- Front half of a robot's left mitten hand, with a thumb; visitors will hold it.
- Datum: the upper peg's centre in the flat joint between front and back halves. Positions are outward, down and forward, in mm.
- Metal arm bone: 8 thick, lying 8 to 16 forward of the joint. It spans −18 to +14.6 outward at the upper peg and −3 to +14 at the lower.
- The back half has two cross-shaped pegs, 3.5 across, at (0, 0) and (5 outward, 46 down). They pass through the bone and end 21 forward. The two halves are glued together.
- The forearm's cuff ends 19 above the datum; the wrist is about 50 wide there.
- Load: 100 N sideways on the fingers, 40 below the lower peg.
- Indoor use, wiped clean; 500 a year.

A sculpted shell with sockets inside calls for injection-moulded ABS. The hand parts at its flat joint, and its skin has draft from there, so the half leaves a simple two-part tool. The wall is 2 mm.

Round each peg's tip a 7 mm boss stops at the bone's front face and has a tapering 3.9 mm socket for the peg. The pegs alone should not take a sideways pull. So at each one a cross rib, 1.1 mm thick at its tip, is notched for the bone's edges with 0.15 mm of play a side. The lower rib then carries 100 N × 86 / 46 = 187 N, about 22 MPa on its contact, which ABS bears. A 1 mm lead-in guides the bone into the notches, and the ribs' roots are rounded by 0.5 mm. A round-ended notch, 11 mm wide, separates thumb and fingers.

The model, in build123d:

```python
"""Left hand front, placed from the elbow: the upper peg's centre in the flat joint is at (221, 0, -216).
x runs outward, y backward and z up. The spine is the metal arm bone."""

import math
from bisect import bisect
from functools import cache
from itertools import accumulate
from build123d import *

FRONT, BACK = -1, 1
SIDES = (1, -1)  # the robot's left, then its right
SHOULDER_Z, ELBOW_Z, ELBOW_BEND = 1100, 882, 9
HAND_ROWS = [(-318, 214, 225, 9, 9, 2), (-311, 212, 231, 19, 19, 2.2), (-292, 212, 238, 28, 28, 2.5), (-265, 212, 242, 32, 32, 2.6),
             (-247, 207, 244, 33, 33, 2.5), (-232, 194, 245, 32, 32, 2.4), (-214, 192, 245, 29, 29, 2.3), (-197.4, 194, 244, 27, 27, 2.3)]
THUMB_ROWS = [(-306, 183, 192, 6, 6, 2), (-298, 181, 197, 11, 11, 2), (-275, 181, 200, 15, 15, 2.1), (-250, 182, 203, 18, 18, 2.1),
              (-228, 187, 210, 19, 19, 2.1), (-204, 201, 217, 13, 13, 2)]
SKIN_DRAFT = 2
PIN_DRAFT = 0.6
SPINE_T, SPINE_Y = 8, -12
UPPER_ARM_SCREWS = [(207, 1014), (220, 903)]
FOREARM_SCREWS = [(220, -52), (212, -176)]
CREASE_W = 1.2
CREASE_DEEP = 0.6
HAND_CREASE, THUMB_NOTCH, THUMB_NOTCH_SIZE = [(231, -195), (229, -216), (225, -236), (220, -254)], (206, -257), (11, 30)
HAND_PEGS, PEG_D = [(221, -216), (226, -262)], 4
SADDLE_T, SADDLE_PLAY, SADDLE_LEAD, SADDLE_ROOT = 1.1, 0.15, 1, 0.5  # the ribs in which a hand holds the spine's edges
TONGUE_X = 225
BOSS_D = 7
PRESSURE_X = 181.5
PRESSURE_T = 3
LINING_T = 1
HUB_X = PRESSURE_X + PRESSURE_T + LINING_T
HUB_W = 18
HUB_SCREWS = (28, 52)
DOWEL_HOLE = 7.02
DOWEL_SLOT = 7.6  # length of the lower of two dowel holes at the spine's shoulder end, far from the hand
X, Y, Z = Vector(1, 0, 0), Vector(0, 1, 0), Vector(0, 0, 1)


def at(point, way=Z, x_dir=None):
    """A place whose z axis points the given way."""
    return Location(Plane(origin=point, z_dir=way, x_dir=x_dir))


def tan(degrees):
    return math.tan(math.radians(degrees))


def block(x0, x1, y0, y1, z0, z1):
    return Solid.make_box(abs(x1 - x0), abs(y1 - y0), abs(z1 - z0), Plane((min(x0, x1), min(y0, y1), min(z0, z1))))


def rod(d, start, way, length, draft=0):
    """A round bar from start; with draft it widens along its way."""
    plane = Plane(at(start, way) * Rot(0, 0, 40))
    return Solid.make_cone(d / 2, d / 2 + length * tan(draft), length, plane) if draft else Solid.make_cylinder(d / 2, length, plane)


def smooth(knots, values):
    """The natural cubic spline through values at knots, as a function."""
    steps = [b - a for a, b in zip(knots, knots[1:])]
    upper, right, bend = [0], [0], [0] * len(knots)
    for i in range(1, len(steps)):
        pivot = 2 * (steps[i - 1] + steps[i]) - steps[i - 1] * upper[-1]
        turn = 6 * ((values[i + 1] - values[i]) / steps[i] - (values[i] - values[i - 1]) / steps[i - 1])
        upper.append(steps[i] / pivot)
        right.append((turn - steps[i - 1] * right[-1]) / pivot)
    for i in range(len(steps) - 1, 0, -1):
        bend[i] = right[i] - upper[i] * bend[i + 1]

    def value(s):
        i = min(max(bisect(knots, s) - 1, 0), len(steps) - 1)
        b = (s - knots[i]) / steps[i]
        a = 1 - b
        return a * values[i] + b * values[i + 1] + ((a ** 3 - a) * bend[i] + (b ** 3 - b) * bend[i + 1]) * steps[i] ** 2 / 6
    return value


def root(function, low, high):
    rising = function(high) > function(low)
    for _ in range(40):
        middle = (low + high) / 2
        low, high = (low, middle) if (function(middle) > 0) == rising else (middle, high)
    return low


class Skin:
    """A sculpted surface through rows, parted at y = 0 into a front and a back half that both have draft along y."""

    def __init__(self, rows, along=Z, across=X, shut=(False, False), stations=26, spots=16, swell=None, relief=None):
        run = [0, *accumulate(math.hypot(b[0] - a[0], max(abs(v - u) for u, v in zip(a[1:5], b[1:5]))) for a, b in zip(rows, rows[1:]))]
        self.columns = [smooth([s / run[-1] for s in run], column) for column in zip(*rows)]
        self.along, self.across, self.shut, self.stations, self.spots = along, across, shut, stations, spots
        self.swell, self.relief = swell, relief

    def plain(self, s, t, side):
        place, low, high, front, back, n = (column(s) for column in self.columns)
        c, v = math.cos(math.pi * t), math.sin(math.pi * t)
        r = (abs(c) ** n + abs(v) ** n) ** (-1 / n)
        deep = (front if side == FRONT else back) * r * v
        p = self.along * place + self.across * ((low + high) / 2 + ((high - low) / 2 - tan(SKIN_DRAFT) * deep) * r * c) + Y * (side * deep)
        return p + Y * (side * self.swell(p)) if self.swell else p

    def point(self, s, t, side, depth=0):
        """The point at s along and t round the half, depth under the surface."""
        p = self.plain(s, t, side)
        lift = self.relief(p) if self.relief else 0
        if depth:
            normal = (self.plain(s + 1e-4, t, side) - p).cross(self.plain(s, t + 1e-4, side) - p).normalized()
            p += normal * (depth * side * self.along.cross(self.across).Y)
        return p + Y * (side * lift)

    def find(self, place, offset, side, depth=0):
        """The surface's point at that place along and offset across, as a plane that faces outward."""
        s = root(lambda s: self.columns[0](s) - place, 0, 1)
        t = root(lambda t: self.plain(s, t, side).dot(self.across) - offset, 0, 1)
        return self.facing(s, t, side, depth)

    def near_rim(self, place, y, t, side):
        """The same, y from the parting, beside the rim at t = 0 or 1."""
        s = root(lambda s: self.columns[0](s) - place, 0, 1)
        return self.facing(s, root(lambda u: side * self.plain(s, u, side).Y - y, t, 0.5), side)

    def facing(self, s, t, side, depth=0):
        p = self.point(s, t, side)
        normal = (self.point(s + 0.01, t, side) - self.point(s - 0.01, t, side)).cross(self.point(s, t + 0.01, side) - self.point(s, t - 0.01, side)).normalized()
        normal *= math.copysign(1, normal.Y * side)
        return Plane(origin=p - normal * depth, z_dir=normal, x_dir=Z.cross(normal))

    def outline(self, s, side, depth, past, end, lean):
        """One half section. Its tips lie past the parting; at an end of the skin it is laid flat."""
        points = [self.point(s, k / self.spots, side, depth) for k in range(self.spots + 1)]
        ways = [(self.point(s, t + 1e-3, side, depth) - self.point(s, t, side, depth)) * (1e3 / self.spots) for t in (1e-3, 0.998)]
        for k, way in zip((0, -1), ways):
            points[k] += way * ((-side * past - points[k].Y) / way.Y)
        if end and self.shut[end > 0]:
            level = self.columns[0](s) - end * depth * 0.9
            points = [p + self.along * (level - end * lean * side * p.Y - p.dot(self.along)) for p in points]
        elif end:
            level = self.columns[0](s) + end * abs(depth) * 0.4
            slopes = [self.point(s + 1e-3, k / self.spots, side, depth) - self.point(s, k / self.spots, side, depth) for k in range(self.spots + 1)]
            tips = points[0].Y
            points = [p + w * ((level - p.dot(self.along)) / w.dot(self.along)) for p, w in zip(points, slopes)]
            points[0], points[-1] = (Vector(p.X, tips, p.Z) for p in (points[0], points[-1]))
        if end:
            ways = [w - self.along * (w.dot(self.along) + end * lean * side * w.Y * self.shut[end > 0]) for w in ways]
        return points, ways

    @cache
    def body(self, side, depth=0, low=0, high=1, past=0.3, ridge=True):
        """The solid under the skin at that depth: one half, which reaches past the parting by a share of the depth, or with side 0 the whole,
        with or without the faint ridge that the draft leaves along the parting."""
        wires = []
        for k in range(self.stations + 1):
            s, end = low + (high - low) * k / self.stations, (k == self.stations) - (k == 0)
            halves = [self.outline(s, one, depth, past * max(depth, 0) * abs(side), end, tan(SKIN_DRAFT) * abs(side)) for one in ([side] if side else [FRONT, BACK])]
            halves = halves if ridge else [(points, [Y * way.Y for way in ways]) for points, ways in halves]
            wires.append(Wire([Edge.make_spline(points, ways, parameters=list(range(len(points))), scale=False) for points, ways in joined(halves)]))
        if not side:
            return Solid.make_loft(wires)
        skin = Shell.make_loft(wires).face()
        *ends, rim, other_rim = skin.edges().sort_by(lambda edge: side * (edge @ 0.5).Y, reverse=True)
        chords = [Edge.make_line(edge @ 0, edge @ 1) for edge in ends]
        flats = [Face(Wire([edge, chord])) for edge, chord in zip(ends, chords)] + [Face(Wire([rim, chords[0], other_rim, chords[1]]))]
        return Solid(Shell([skin, *flats])).fix()


def joined(halves):
    """Half sections with their tips made to meet."""
    for tip in (0, -1):
        halves[0][0][tip] = halves[-1][0][tip] = (halves[0][0][tip] + halves[-1][0][tip]) / 2
    return halves


HAND = Skin(HAND_ROWS, shut=(True, False), stations=20, spots=12)
THUMB = Skin(THUMB_ROWS, shut=(True, True), stations=14, spots=10)
ELBOW = Pos(0, 0, ELBOW_Z) * Rot(-ELBOW_BEND, 0, 0)


def rounded_rectangle(width, height, radius):
    with BuildSketch() as sketch:
        RectangleRounded(width, height, radius)
    return sketch.sketch.face()


def prism(face, place, length, draft=0):
    """The face at that place, drawn along its z; with draft it narrows."""
    face = face if face.normal_at().Z > 0 else -face
    solid = Solid.extrude_taper(face, Z * length, draft) if draft else Solid.extrude(face, Z * length)
    return solid.moved(place)


def boss(start, way, reach=90):
    return rod(BOSS_D, start, way, reach, PIN_DRAFT)


def fins(start, span=9, reach=60, thick=1.4):
    """A cross of ribs from start toward the wall behind it."""
    return [prism(rounded_rectangle(*size, 0.5), at(start, Y, X), reach, -PIN_DRAFT) for size in ((span, thick), (thick, span))]


def crease(line, body):
    """A fine groove in a back shell, along a line of (x, z)."""
    middle = Edge.make_spline([Vector(x, 1, z) for x, z in line])
    a, b = (Edge.make_spline([middle @ (k / 12) + (middle % (k / 12)).cross(Y) * (s * CREASE_W / 2) for k in range(13)]) for s in SIDES)
    band = Face(Wire([a, Edge.make_line(a @ 1, b @ 1), b, Edge.make_line(b @ 0, a @ 0)]))
    return Solid.extrude(band, Y * 80) - body.moved(Pos(0, -CREASE_DEEP, 0))


def past_parting(body, side):
    """A half body and all beyond its parting, for ribs that reach into the other half."""
    return body + block(-400, 400, -side * 100, side * 0.2, -400, 1600)


def clipped(features, body):
    """The features, ended inside the wall of a shell."""
    return [solid for feature in features for solid in (feature & body).solids()]


def arm_seats(screws, side):
    return [(x, SPINE_Y + side * SPINE_T / 2, z) for x, z in screws]


@cache
def hand_body(side, depth):
    wide, long = (size + 2 * depth for size in THUMB_NOTCH_SIZE)
    with BuildSketch() as slot:
        SlotOverall(long, wide)
    notch = prism(slot.sketch.face(), at((THUMB_NOTCH[0], -side, THUMB_NOTCH[1]), Y * side, Z), 50, -SKIN_DRAFT)
    return HAND.body(side, depth) + THUMB.body(side, depth) - notch


def hand_saddle(seat):
    """A rib across the front half at a socket, notched for the spine."""
    x, floor, z = seat
    spine = section(make_left_spine().moved(ELBOW.inverse()), Plane.XY.offset(z)).bounding_box()
    top, half = floor + SPINE_T, spine.size.X / 2 + SADDLE_PLAY
    mouth = half + SPINE_T * tan(PIN_DRAFT)
    flank = [(half, floor), (mouth, top - SADDLE_LEAD), (mouth + 2 * SADDLE_LEAD, top + SADDLE_LEAD)]
    with BuildPart() as rib:
        add(prism(rounded_rectangle(80, SADDLE_T, 0.5), at((x, top, z), -Y, X), 30, -PIN_DRAFT))
        with BuildSketch(Plane.XY.offset(z).shift_origin((spine.center().X, 0, z))):
            Polygon(*flank, *((-a, b) for a, b in reversed(flank)), align=None)
        extrude(amount=BOSS_D, both=True, mode=Mode.SUBTRACT)
        add(hand_body(FRONT, 1), mode=Mode.INTERSECT)
    return rib.solids().sort_by_distance(seat)[0]


@cache
def hand_shell(side):
    """The back half's two cross-shaped pegs pass through the spine into the front half's sockets; the saddles at these take a side pull."""
    with BuildPart() as shell:
        add(hand_body(side, 0))
        add(hand_body(side, 2), mode=Mode.SUBTRACT)
        for seat in arm_seats(HAND_PEGS, side):
            if side == FRONT:
                add(clipped([boss(seat, -Y)], hand_body(side, 1)))
                add(hand_saddle(seat))
                fillet([e for e in shell.edges(Select.NEW) if e.length > SPINE_T], SADDLE_ROOT)
                add(clipped([rod(PEG_D - 0.1, seat, -Y, 30, -PIN_DRAFT)], hand_body(side, 1)), mode=Mode.SUBTRACT)
            else:
                add(clipped(fins(seat), past_parting(hand_body(side, 1), side)))
                add(fins(Vector(seat) - Y * (SPINE_T + 5), PEG_D - 0.5, SPINE_T + 6, 1.05))
        if side == BACK:
            add(crease(HAND_CREASE, HAND.body(side, 0)), mode=Mode.SUBTRACT)
    return shell.part


def holes(d, points, plane=Plane.XY, both=50):
    """Round holes square to the plane, as tools to subtract."""
    return [rod(d, plane.from_local_coords((x, y, -both)), plane.z_dir, 2 * both) for x, y in points]


def bent(points, thickness, radius):
    """The section of a strip that is bent along a centre line, with that inside radius."""
    with BuildSketch() as section:
        with BuildLine():
            FilletPolyline(*points, radius=radius + thickness / 2)
        trace(line_width=thickness)
    return section.sketch.face()


def strip(points, thickness, radius, plane, width):
    """A bent strip of that width, centred on the plane."""
    return prism(bent(points, thickness, radius), plane.offset(-width / 2).location, width)


def turned(outline, bore=None):
    """An outline revolved about z, solid or round a bore."""
    inside = bore or [(0, outline[0][1]), (0, outline[-1][1])]
    with BuildPart() as part:
        with BuildSketch(Plane.XZ):
            Polygon(*outline, *inside[::-1], align=None)
        revolve(axis=Axis.Z)
    return part.part


def relief(radius, start, width):
    return turned([(30, start), (30, start + width)], [(radius, start), (radius, start + width)])


SPINE_TOP_X = HUB_X + HUB_W / 2


@cache
def make_left_spine():
    """Runs from the shoulder to the hand, with the elbow's bend in it."""
    forearm = Plane(ELBOW * Pos(0, SPINE_Y) * Location(Plane.XZ))
    end, knee = forearm.from_local_coords((0, HAND_PEGS[-1][1] - 9)), ELBOW_Z - SPINE_Y * tan(ELBOW_BEND / 2)
    top = SHOULDER_Z - HUB_SCREWS[0] + 7
    with BuildPart() as spine:
        add(strip([(SPINE_Y, top), (SPINE_Y, knee), (end.Y, end.Z)], SPINE_T, 4 * SPINE_T, Plane.YZ.offset(210), 70))
        with BuildSketch(Plane.XZ.offset(-50)):
            Polygon((HUB_X, top), (HUB_X, 1042), (196, 1014), (TONGUE_X - 14, 925), (TONGUE_X - 14, 830), (203, 740), (203, 600), (235, 600),
                    (TONGUE_X + 12, 830), (TONGUE_X + 12, 1000), (226, 1050), (212, top), align=None)
        extrude(amount=150, mode=Mode.INTERSECT)
        with BuildSketch(forearm):
            Polygon((200, -214), (200, -280), (218, -280), (218, -242), align=None)  # clears the root of the thumb
        extrude(amount=SPINE_T, both=True, mode=Mode.SUBTRACT)
        with BuildSketch(Plane.XZ):
            with Locations((SPINE_TOP_X, SHOULDER_Z - HUB_SCREWS[0])):
                Circle(DOWEL_HOLE / 2)
            with Locations((SPINE_TOP_X, SHOULDER_Z - HUB_SCREWS[1])):
                SlotOverall(DOWEL_SLOT, DOWEL_HOLE, rotation=90)
        extrude(amount=50, mode=Mode.SUBTRACT)
        add(holes(PEG_D, UPPER_ARM_SCREWS, Plane.XZ), mode=Mode.SUBTRACT)
        add(holes(PEG_D, FOREARM_SCREWS + HAND_PEGS, forearm), mode=Mode.SUBTRACT)
    return spine.part


result = hand_shell(FRONT)
```
